In a 15,000 rpm centrifuge the motor stands upright on this part, which floats on three rubber isolators. Positions are in millimetres from the motor's axis, y rearward; heights are from the isolators' tops.

- Isolators: 15 across, M4, at radius 56. One is at the rear, the others 120° to either side.
- Motor: 80 across, four M5 threads in its base at radius 28, on the diagonals.
- Vibration sensor: 32 × 14, on top, M3 at x ±12, y −51.
- Earth stud: M4 at y −71.
- A fixed bracket has its front face at y −121 and is 2 thick. Its window is 22 wide and 7.9 high, centred at height 1.5. The part must reach into it and so limit the swing about the rear isolator to 0.8°.
- An unpaired tube shakes the drive with 0.0028 × 0.070 × 1,571² = 480 N, about 130 above the part.
- Cooling air from the room flows past.
- Yearly number: 3,000.

One flat piece carries the motor and also limits its swing. It is laser cut from 3 mm S235 and zinc plated against damp room air; it needs no bend.

The outline is a triangle, since three isolators share the load without rocking. Its corners have a 14 mm radius centred on the isolators, and its sides pass 42 mm from the axis, just outside the motor.

A tongue runs forward through the bracket's window and ends 3 mm beyond its front face. The window lies 56 + 121 = 177 mm from the rear isolator, where 0.8° is 177 × tan 0.8° = 2.5 mm. The 3 mm plate leaves (7.9 − 3) / 2 = 2.45 mm above and below, which gives that limit. At 16 mm wide, the tongue has 3 mm to each side.

The tongue widens to about 50 mm at its root, so the whole sensor lies on steel. The sensor's 4.2 mm holes take pressed-in M3 nuts.

The model, in OpenSCAD:

```openscad
// Motor plate.

$fn = 96;

SIDES = [-1, 1];
PLATE = 3;
AXIS_Y = 175;
TONGUE_W = 16;
MOUNTS = polar(56, 3, 90);
MOTOR_BOLTS = polar(28, 4, 45);
SENSOR_Y = -51;
SENSOR_BOLTS = [for (s = SIDES) [s * 12, SENSOR_Y]];
LOCK_Y = 54;
EARTH_Y = 104;
CORNER_R = 14;
eps = 0.01;

function polar(r, n, start) =
    [for (i = [0 : n - 1]) r * [cos(start + i * 360 / n), sin(start + i * 360 / n)]];

// Holes through the plate.
module bore(points, d) {
    for (p = points)
        translate([p.x, p.y, -eps])
            cylinder(d = d, h = PLATE + 2 * eps);
}

tongue = [
    [TONGUE_W / 2, LOCK_Y - 3 - AXIS_Y],
    [TONGUE_W / 2, LOCK_Y + 16 - AXIS_Y],
    [25, -40]
];  // limits the sway

module flat() {
    hull()
        for (p = MOUNTS)
            translate(p)
                circle(CORNER_R);
    polygon(concat(tongue, [for (i = [2 : -1 : 0]) [-tongue[i].x, tongue[i].y]]));
}

difference() {
    linear_extrude(PLATE)
        flat();
    bore(MOUNTS, 4.5);
    bore(MOTOR_BOLTS, 5.5);
    bore(SENSOR_BOLTS, 4.2);
    bore([[0, EARTH_Y - AXIS_Y]], 4);
}
```
